Each front corner of an underwater camera vehicle needs a cover round its lamp that also lets water into a thruster's intake. Datum: vehicle centre, x outboard, y toward the nose, z up. The vehicle is symmetric above and below z 0.
- Continue the hull: half width 162 at y 76, 158 at 118, 150 at 193; nose at y 221.
- Side seam (y, z): (8, 0), (23, ±55), (52, ±64), (90, ±62), (135, ±53), (180, ±40).
- Nose barrel: about a cross axis at y 170, radius 49 at x 0, curving down to 42 at its ends at x ±85, which reach into the covers; leave 0.5 mm.
- Lamp: 48 mm bezel at x 115, z 0. A plate behind it has its front face at y 180 and 3.4 mm holes at z ±30.
- Intake bore: x 146 to 179, z ±21 at y 85; x 161 to 178, z ±12 at y 115. Its two ears, with 4.3 mm holes, lie at x 158, z ±42, y 14 to 19.
- Flooded; 10 g set-down shock.
- 4,000 a year, both sides together.

Because the hull is symmetric about z 0, I make the cover symmetric too. Turned over, it fits the other side, and one mould makes all 4,000.

It is a 2.5 mm shell of moulded PC-ABS, open toward the vehicle. Bosses, pegs, lamp hole and scoop all run along y, so the mould opens toward the nose without slides.

Two bosses end at y 180 on the lamp plate and have 2.4 mm holes for tapping screws from behind. They hold only the front, so two long pegs locate the aft end in the intake's ears. Each peg is 4 mm thick there, and its tip tapers to 2 mm and reaches 3 mm past the ear, which helps it find the hole.

The intake's bore is cut straight through the skin, so the scoop's edge runs on into the duct. The lamp hole starts at 49 mm, 0.5 mm clear of the bezel all round.

The part in CadQuery (millimetres):

```python
"""Pod. The starboard pod; turned over, it is the port one."""

import math
import cadquery as cq

WALL = 2.5
SEAM = 0.5  # gap to the neighbouring mouldings, which the pegs help to keep even
DRAFT = math.tan(math.radians(1))
PIN_DRAFT = math.tan(math.radians(0.6))
polar = lambda r, angle: (r * math.cos(math.radians(angle)), r * math.sin(math.radians(angle)))
HULL = [
    (-208.6, -4, 26, -4, 52, -5, 60, -6),
    (-208, 6, 26, 6, 52, 5, 61, -1),
    (-206, 27, 28, 27, 61, 26, 73, 11),
    (-190, 46, 34, 46, 73, 46, 83, 22),
    (-160, 64, 40, 64, 94, 63, 103, 32),
    (-122, 79, 42, 79, 124, 76, 148, 38),
    (-83, 88, 42, 88, 145, 78, 190, 43),
    (-44, 89, 44, 92, 146, 77, 199, 42),
    (-4, 81, 58, 92, 141, 77, 197, 40),
    (34, 71, 66, 91, 132, 80, 169, 41),
    (76, 52, 71, 88, 128, 80, 161, 41),
    (118, 24, 74, 81, 128, 75, 158, 39),
    (160, -7, 76, 69, 130, 65, 155, 34),
    (195, -7, 78, 51, 130, 49, 150, 25),
    (216, -7, 81, 32, 126, 30, 146, 13),
    (220, -7, 86, 6, 125, 5, 138, -1),
    (220.6, -7, 88, -4, 123, -5, 136, -6),
]
POD_EDGE = [(8, 0), (10, 28), (23, 55), (52, 64), (90, 62), (135, 53), (180, 40), (230, 36)]  # y, z of the seam round a corner pod
POD_INNER_X, POD_NOSE_X, POD_NOSE_Y = 105, 60, 180
BARREL_Y, BARREL_R, BARREL_END_R, BARREL_HALF = 170, 49, 42, 85
INTAKE = ((-16, 119, 183, 32, 32, 2), (0, 119.5, 182, 31.5, 31.5, 2), (20, 121.5, 181, 31, 31, 2), (50, 131, 180, 28, 28, 2), (85, 146, 179, 21, 21, 2), (115, 161, 178, 12, 12, 2))
PEG_X = 158
PEG_Z = 42
PEG_D = 4
PEG_TIP = 11
EAR_Y = 14
FRONT_Y, LAMP_X = 214.5, 115
BEZEL_D = 48
LAMP_LENGTH = 34.5
POD_SCREW_Z = 30
LAMP_Y = FRONT_Y - LAMP_LENGTH


def faired(poles, t):
    """The point at t of the cubic B-spline with these poles."""
    last = len(poles) - 3
    k = min(int(t), last - 1)
    knots, d = [min(max(k + i - 3, 0), last) for i in range(7)], list(poles[k:k + 4])
    for r in (1, 2, 3):
        for j in range(3, r - 1, -1):
            a = (t - knots[j]) / (knots[j + 4 - r] - knots[j])
            d[j] = tuple(p + a * (q - p) for p, q in zip(d[j - 1], d[j]))
    return d[3]


def stringer(v):
    """The poles of the hull's line from tail to nose, at v across it."""
    poles = []
    for y, deck, valley, crest, flank_x, flank_z, beam, side in HULL:
        half = [(0.55 * valley, deck), (valley - 6, deck), (valley + 1, crest), (valley + 18, crest), (flank_x, flank_z),
                (beam - 0.06 * (side + 8), side), (beam, min(0, side - 3)), (beam + 0.5, -10)]
        poles.append(faired([(-x, y, z) for x, z in half[::-1]] + [(0, y, deck)] + [(x, y, z) for x, z in half], v))
    return poles


def on_hull(steps, v, depth):
    """The points at these steps from tail to nose, at v across the hull and depth under the skin."""
    line, before, after = [stringer(max(v + dv, 0)) for dv in (0, -0.001, 0.001)]
    at = lambda poles, u: cq.Vector(*faired(poles, max(u, 0)))
    points = []
    for u in steps:
        across = at(after, u) - at(before, u)
        along = at(line, u + 0.001) - at(line, u - 0.001)
        points.append(at(line, u) - across.cross(along).normalized() * depth)
    return points


def hull(depth=0.0):
    """The solid above z = 0 that lies depth under the skin."""
    steps = [k / 3 for k in range(3 * (len(HULL) - 3) + 1)]
    lines = [on_hull(steps, v, depth) for v in steps]
    sections = [cq.Wire.assembleEdges([cq.Edge.makeSpline(list(points), parameters=steps)]) for points in zip(*lines)]
    skin = cq.Solid.makeLoft(sections).Faces()[0]
    block = cq.Solid.makeBox(600, 600, 150, cq.Vector(-300, -300, 0))
    return min(block.split(skin).Solids(), key=lambda s: s.Volume())


def whole_hull(depth=0.0):
    back = max(hull(depth).Faces(), key=lambda f: f.Center().z)
    shell = cq.Shell.makeShell([back, back.mirror("XY")])
    return cq.Workplane(obj=cq.Solid.makeSolid(shell).fix())


def turned(x, z, *profile):
    """A solid along y, at x and z, from the corners (r, y) of its half section."""
    return cq.Workplane("XY", origin=(x, 0, z)).polyline(profile).close().revolve(360, (0, 0), (0, 1))


def peg(x, z, d, y0, y1, draft=DRAFT):
    """A round post that is d across at y0 and widens toward y1."""
    return turned(x, z, (0, y0), (d / 2, y0), (d / 2 + draft * abs(y1 - y0), y1), (0, y1))


def funnel(rows):
    """The bore of the starboard intake."""
    sections = []
    for y, x0, x1, top, bottom, n in rows:
        points = []
        for c, s in (polar(1, 12 * i) for i in range(30)):
            reach = (abs(c) ** n + abs(s) ** n) ** (-1 / n)
            points.append(cq.Vector((x0 + x1) / 2 + (x1 - x0) / 2 * reach * c, y, (top if s > 0 else bottom) * reach * s))
        points = points[1:] + points[:1]
        edge = cq.Edge.makeSpline(points, periodic=True, parameters=[float(i) for i in range(31)])
        sections.append(cq.Wire.assembleEdges([edge]))
    return cq.Workplane(obj=cq.Solid.makeLoft(sections))


def barrel(grow=0.0, longer=0.0):
    half = BARREL_HALF + longer
    end_r = BARREL_R - (BARREL_R - BARREL_END_R) * (half / BARREL_HALF) ** 2
    return (
        cq.Workplane("XY", origin=(0, BARREL_Y, 0))
        .moveTo(-half, end_r + grow)
        .threePointArc((0, BARREL_R + grow), (half, end_r + grow))
        .lineTo(half, 0)
        .lineTo(-half, 0)
        .close()
        .revolve(360, (0, 0), (1, 0))
        .rotate((0, BARREL_Y, 0), (1, BARREL_Y, 0), -90)
    )


def pod_zone(grow=0.0):
    """The room that the starboard pod takes out of the fairings."""
    edge = [(y - grow * (z < 60 and y < 50), z + grow * (z > 30)) for y, z in POD_EDGE]
    edge = [(y, -z) for y, z in edge[:0:-1]] + edge
    inner = cq.Workplane(origin=(POD_INNER_X - 50, POD_NOSE_Y - 100, 0)).box(100, 200, 200)
    return cq.Workplane("YZ").workplane(offset=POD_NOSE_X).spline(edge).close().extrude(160).cut(inner)


# The bosses for the lamp plate with the pegs for the intake, the screw holes, and the hole round the bezel
pin = ((0, PEG_TIP), (PEG_D / 2 - 1, PEG_TIP), (PEG_D / 2, EAR_Y - 1), (PEG_D / 2 + 0.6, 70), (0, 70))
bosses = [peg(LAMP_X, s * POD_SCREW_Z, 6, LAMP_Y, FRONT_Y + 2, PIN_DRAFT) for s in (1, -1)]
bosses += [turned(PEG_X, s * PEG_Z, *pin) for s in (1, -1)]
holes = [peg(LAMP_X, s * POD_SCREW_Z, 2.4, LAMP_Y - 1, LAMP_Y + 24, -PIN_DRAFT / 2) for s in (1, -1)]
lamp_hole = peg(LAMP_X, 0, BEZEL_D + 2 * SEAM, FRONT_Y - 12, FRONT_Y + 8)

zone = pod_zone()
room = whole_hull(WALL).intersect(pod_zone(2))
for boss in bosses:
    zone = zone.union(boss)
    room = room.cut(boss)

result = whole_hull().intersect(zone).cut(room)
for tool in [barrel(SEAM, SEAM), funnel(INTAKE), lamp_hole, *holes]:
    result = result.cut(tool)
```
